At the end of a welding robot's arm, this part holds a torch by its oval handle, 32 mm wide and 65 to 70 high, and hangs from a plate above on two M8 screws at ±35 mm along the torch from a point on the centre line of its top face, 55 mm from the clamped end. On each screw an insulating bush, 17 mm wide and 12 high, stands between the plate and this part. Insulating sleeves keep welding current off those screws: each has an 11 mm shank and, below a seat in this part, a cup 21 mm wide and 9.5 high that the handle must not touch. From below, a separate clamp cap, 34 mm long and centred at 38 mm, presses the handle up with two M6 screws 48 mm apart; torch and cables weigh 12 kg at most, spatter is constant, and 600 are needed a year.

The handle sets the section: a channel 32.5 mm wide (+0.2/0) with a round roof, open below, in a block 62 mm wide and 59 high. Its 14.75 mm side walls leave room for the clamp cap's M6 threads, 20 mm deep, with 4.75 mm of metal toward the channel. In a channel exactly as wide as the handle, a handle slightly over size would not go in; the extra 0.5 mm makes room for it.

The roof lies 14 mm below the top. The sleeves seat on a web only 4 mm thick, in sinks of 22 mm, so their cups end at 13.5 mm and the handle passes 0.5 mm below them. The holes for the shanks are 11.5 mm wide.

The block is 133 mm long, which puts both M8 screws and the clamp over the handle. With 12 kg the stresses are trivial, so 6061-T6 is chosen for low weight and quick milling.

The upper long edges are rounded by 12 mm. A notch 36 mm wide opens both walls near the middle, and two 9 mm holes cross the block.

The part in build123d (millimetres):

```python
"""Torch holder."""

import math
from typing import NamedTuple
from build123d import *

DRILL_POINT = 140
PITCH = {3: 0.5, 4: 0.7, 5: 0.8, 6: 1, 8: 1.25, 10: 1.5, 12: 1.75, 16: 2, 50: 1.5}


class Ring(NamedTuple):
    bore: float
    d: float
    w: float


HOLDER_SCREWS = [(-35, 0), (35, 0)]
SLEEVE_D = 11
SLEEVE_CUP = Ring(17, 21, 9.5)
HOLDER_W, HOLDER_H, CHANNEL, CHANNEL_Z = 62, 59, 32.5, -30.25  # channel +0.2/0 wide, for an oval torch handle, 32 wide and 65 to 70 high
HOLDER_SIDE = [(-78, -HOLDER_H), (-15, -HOLDER_H), (-15, -31, 9), (21, -31, 9), (21, -HOLDER_H), (55, -HOLDER_H), (55, 0),
               (-54, 0, 8), (-58, -29, 9), (-78, -29)]
HOLDER_HOLES = [(-67, -40), (-28, -42)]
HOLDER_SEAT = 4
CLAMP_X = 38
CLAMP_SCREWS = [(0, -24), (0, 24)]


def under(z):
    """Looks down; its second coordinate is -y."""
    return Plane((0, 0, z), (1, 0, 0), (0, 0, -1))


def near(y, x=0, z=0):
    """Looks to -y; its coordinates are x and z."""
    return Plane((x, y, z), (1, 0, 0), (0, -1, 0))


def rear(x, y=0, z=0):
    """Looks to +x; its coordinates are y and z."""
    return Plane((x, y, z), (0, 1, 0), (1, 0, 0))


def outline(corners):
    """A face through corners (x, y) or (x, y, radius)."""
    points, turns = [Vector(c[0], c[1]) for c in corners], []
    for k, (here, corner) in enumerate(zip(points, corners)):
        back, on = (points[k - 1] - here).normalized(), (points[(k + 1) % len(points)] - here).normalized()
        r, half = (corner[2] if len(corner) > 2 else 0), math.radians(back.get_angle(on)) / 2
        run = r / math.tan(half)
        turns.append((here + back * run, here + (back + on).normalized() * (r / math.sin(half) - r) if r else None, here + on * run))
    with BuildSketch() as sketch:
        with BuildLine():
            for k, (start, crown, end) in enumerate(turns):
                if (turns[k - 1][2] - start).length > 1e-6:
                    Line(turns[k - 1][2], start)
                if crown is not None:
                    ThreePointArc(start, crown, end)
        make_face()
    return sketch.sketch


def panel(x0, y0, x1, y1, r=0):
    return outline([(x0, y0, r), (x1, y0, r), (x1, y1, r), (x0, y1, r)])


def slot(a, b, w):
    with BuildSketch() as sketch:
        SlotCenterPoint(((a[0] + b[0]) / 2, (a[1] + b[1]) / 2), b, w)
    return sketch.sketch


def steps(start, *lands):
    """The corners (radius, z) of stepped diameters, each given as (diameter, z of its end)."""
    ends = [start, *(z for _, z in lands)]
    return [(d / 2, z) for (d, _), *pair in zip(lands, ends, ends[1:]) for z in pair]


def turned(section, face=Plane.XY):
    with BuildPart() as part:
        revolve(Plane.XZ * outline(section), Axis.Z)
    return part.part if face is Plane.XY else face * part.part


class Holes(NamedTuple):
    """Like holes drilled into a face; sink is the diameter and height of a counterbore that stands on that face."""
    name: str
    face: Plane
    at: list
    d: float
    depth: float
    thread: tuple = ()
    sink: tuple = ()
    reamed: bool = False
    point: float = DRILL_POINT

    def places(self, lift=0):
        return [self.face.location * Pos(x, y, lift) for x, y in self.at]

    def cutters(self):
        tip = self.depth + self.d / 2 / math.tan(math.radians(self.point / 2))
        mouth = 0 if self.sink else 1
        lands = [(self.d, -self.thread[1]), (self.thread[0], mouth)] if self.thread else [(self.d, mouth)]
        side = steps(-self.depth, *lands, *([self.sink] if self.sink else []))
        hole = turned([(0, -tip), *side, (0, side[-1][1])])
        return [place * hole for place in self.places()]


def tapped(name, face, at, m, length, sink=()):
    return Holes(name, face, at, m - PITCH[m], length + 3 * PITCH[m], (m, length), sink)


def machine(*features):
    """Takes machined features off the part that is being built."""
    for feature in features:
        cutters = feature.cutters()
        for cutter in [cutters] if isinstance(feature, Holes) else cutters:
            add(cutter, mode=Mode.SUBTRACT)


HOLDER_R = 12
HOLDER_SCREW_HOLES = Holes("link screws", under(-HOLDER_SEAT), HOLDER_SCREWS, SLEEVE_D + 0.5, HOLDER_SEAT + 1, sink=(SLEEVE_CUP.d + 1, 16))
HOLDER_CUTS = [HOLDER_SCREW_HOLES, Holes("cross holes", near(-HOLDER_W / 2), HOLDER_HOLES, 9, HOLDER_W + 1),
               tapped("clamp screws", under(-HOLDER_H), [(CLAMP_X, y) for _, y in CLAMP_SCREWS], 6, 20)]

with BuildPart() as part:
    extrude(near(0) * outline(HOLDER_SIDE), HOLDER_W / 2, both=True)
    extrude(rear(0) * panel(-HOLDER_W / 2, -2 * HOLDER_H, HOLDER_W / 2, 0, HOLDER_R), 100, both=True, mode=Mode.INTERSECT)
    extrude(rear(0) * slot((0, -2 * HOLDER_H), (0, CHANNEL_Z), CHANNEL), 100, both=True, mode=Mode.SUBTRACT)
    machine(*HOLDER_CUTS)

result = part.part
```
